- Wheel body of a small indoor robot; the most visible part of the kit, so looks count.
- Datum: the wheel's middle plane, z outward.
- Drive: a brass hexagon, 12 mm across flats, comes from inside and ends at z = 0, with an M3 thread in its end for a 6 mm long screw, head 5.6 mm across.
- Tyre: rubber, 68 mm outside, 26 wide. Its two beads have a 46.2 mm bore and are 2.9 mm wide, centred at z = ±10.45. They must stay on and carry the torque without glue, and the tyre is fitted by hand.
- A foam ring 16 mm wide fills the tyre between the beads.
- Load: 78 N down, 0.43 N m both ways.
- 4,000 a year.

Holding the tyre without glue sets the outside. Each bead sits in a groove 2.5 mm wide on a 47.6 mm barrel, so it is stretched 3% and squeezed 0.2 mm on each side. The flange outside it is 52 mm across, which rubber can still be pulled over. Inner ribs close the grooves and leave 16 mm for the foam.

ABS suits a moulded part that is then metallised and lacquered. The grooves are undercuts, so slides form them from the sides; the rest pulls along the axis, mostly with 1° of draft. The barrel wall is 1.2 to 1.6 mm.

Twelve spokes in six V pairs join the barrel to a 16 mm hub. The hexagon socket is 12.15 mm across and 5.5 deep, with slight draft. At its corners the hub wall is down to about 0.8 mm, and less at the chamfered mouth, the place to watch in a stall. The screw clamps a 2 mm floor against the brass, which leaves it 4 mm of thread.

The model, in CadQuery:

```python
"""Rim."""

import math
import cadquery as cq

LEAD_IN = 0.3
TYRE_W = 26
RIM_R, FLANGE_T, BARREL_R, BARREL_BORE_R = 26, 1.3, 23.8, 22.2
BEAD_W, BEAD_RIB_R, BEAD_RIB_T = 2.5, 25.2, 1.2  # the rim's groove
HUB_R, HUB_FACE, HUB_BACK, HUB_SEAT, HUB_RECESS_D = 8, 3, -5.5, 2, 6.8
SPOKE_PAIRS, SPOKE_ROOT_W, SPOKE_TIP_W, SPOKE_KNEE_R, SPOKE_FACE, SPOKE_BACK = 6, 2.8, 3.3, 15, 11.2, 7.6
MOULD_DRAFT = 1
HEX_SOCKET_AF, HEX_SOCKET_DRAFT = 12.15, 0.6


def polar(r, angle):
    return r * math.cos(math.radians(angle)), r * math.sin(math.radians(angle))


def slope(length, angle):
    return length * math.tan(math.radians(angle))


FLANGE_Z = TYRE_W / 2 - FLANGE_T


def turned(points):
    """A solid of revolution about z from its (radius, height) outline."""
    return cq.Workplane("XZ").polyline(points).close().revolve(360, (0, 0, 0), (0, 1, 0))


SPOKE_BACK_LINE = [(HUB_R + 0.4, 0), (SPOKE_KNEE_R + 1.2, SPOKE_BACK), (BARREL_BORE_R, SPOKE_BACK)]


def spoke_pair():
    """Two spokes that meet in a V on the hub."""
    half, height = 90 / SPOKE_PAIRS, TYRE_W / 2

    def vee(flank, reach, radius):
        """The V that the spokes' outer (1) or inner (-1) flanks form, from its apex out to that radius."""
        root, tip = [
            cq.Vector(*polar(r, half)) + cq.Vector(*polar(flank * w / 2, half + 90))
            for r, w in ((HUB_R, SPOKE_ROOT_W), (BARREL_R, SPOKE_TIP_W))
        ]
        way = (tip - root).normalized()
        apex, end = root - way * (root.y / way.y), root + way * (reach - HUB_R)
        plan = (
            cq.Sketch()
            .polygon([(apex.x, 0), (end.x, -end.y), (end.x, end.y), (apex.x, 0)])
            .vertices("<X")
            .fillet(radius)
        )
        return (
            cq.Workplane("XY", origin=(0, 0, -0.5))
            .placeSketch(plan)
            .extrude(height, taper=flank * MOULD_DRAFT)
        )

    outline = [
        (3.9, HUB_SEAT + 0.5),
        (HUB_R - 0.6, HUB_SEAT + 0.5),
        (HUB_R - 0.6, SPOKE_BACK_LINE[0][1]),
        *SPOKE_BACK_LINE[:2],
        (BARREL_R - 0.7, SPOKE_BACK),
        (BARREL_R - 0.7, SPOKE_FACE),
        (SPOKE_KNEE_R, SPOKE_FACE),
        (HUB_R - 0.5, HUB_FACE + 1.6),
        (4.1, HUB_FACE + 1.1),
    ]
    side_view = cq.Sketch().polygon(outline + outline[:1]).vertices(">Y exc >X").fillet(2.5)
    envelope = cq.Workplane("XZ").placeSketch(side_view).revolve(360, (0, 0, 0), (0, 1, 0))
    return vee(1, RIM_R, 3.1).cut(vee(-1, RIM_R + 2, 0.65)).intersect(envelope)


face, rib = TYRE_W / 2, FLANGE_Z - BEAD_W
hub_parting = SPOKE_BACK_LINE[0][1]
outside = [(RIM_R - 0.2, face), (RIM_R, face - 0.2), (RIM_R, FLANGE_Z + 0.1), (BARREL_R, FLANGE_Z), (BARREL_R, rib), (BEAD_RIB_R, rib - 0.1),
           (BEAD_RIB_R, rib - BEAD_RIB_T + 0.1), (BARREL_R, rib - BEAD_RIB_T)]
back_bore = BARREL_BORE_R + slope(SPOKE_BACK + face, MOULD_DRAFT)
rim = turned([(BARREL_BORE_R, SPOKE_BACK), (BARREL_BORE_R + 0.1, SPOKE_FACE + 0.4), (RIM_R - 2.3, face), *outside, *[(r, -z) for r, z in outside[::-1]],
              (back_bore + 0.5, -face), (back_bore, 0.5 - face)])
hub = turned([(0, HUB_BACK), (HUB_R - 0.1, HUB_BACK), (HUB_R, hub_parting), (HUB_R - 0.1, HUB_FACE - 0.4), (HUB_R - 0.5, HUB_FACE), (0, HUB_FACE)])
rim = rim.union(hub)

spokes = spoke_pair()
for k in range(SPOKE_PAIRS):
    rim = rim.union(spokes.rotate((0, 0, 0), (0, 0, 1), 360 * k / SPOKE_PAIRS))

hex_socket = (
    cq.Workplane("XY", origin=(0, 0, HUB_BACK))
    .polygon(6, HEX_SOCKET_AF + 2 * slope(-HUB_BACK, HEX_SOCKET_DRAFT), circumscribed=True)
    .extrude(-HUB_BACK, taper=HEX_SOCKET_DRAFT)
)
rim = (
    rim.cut(hex_socket)
    .edges()
    .filter(lambda e: e.geomType() == "LINE" and abs(e.Center().z - HUB_BACK) < 0.01)
    .chamfer(LEAD_IN)
)
rim = rim.cut(turned([(0, 0), (1.6, 0), (1.65, HUB_SEAT), (HUB_RECESS_D / 2 - 0.1, HUB_SEAT), (HUB_RECESS_D / 2, HUB_FACE), (0, HUB_FACE)]))

result = rim
```
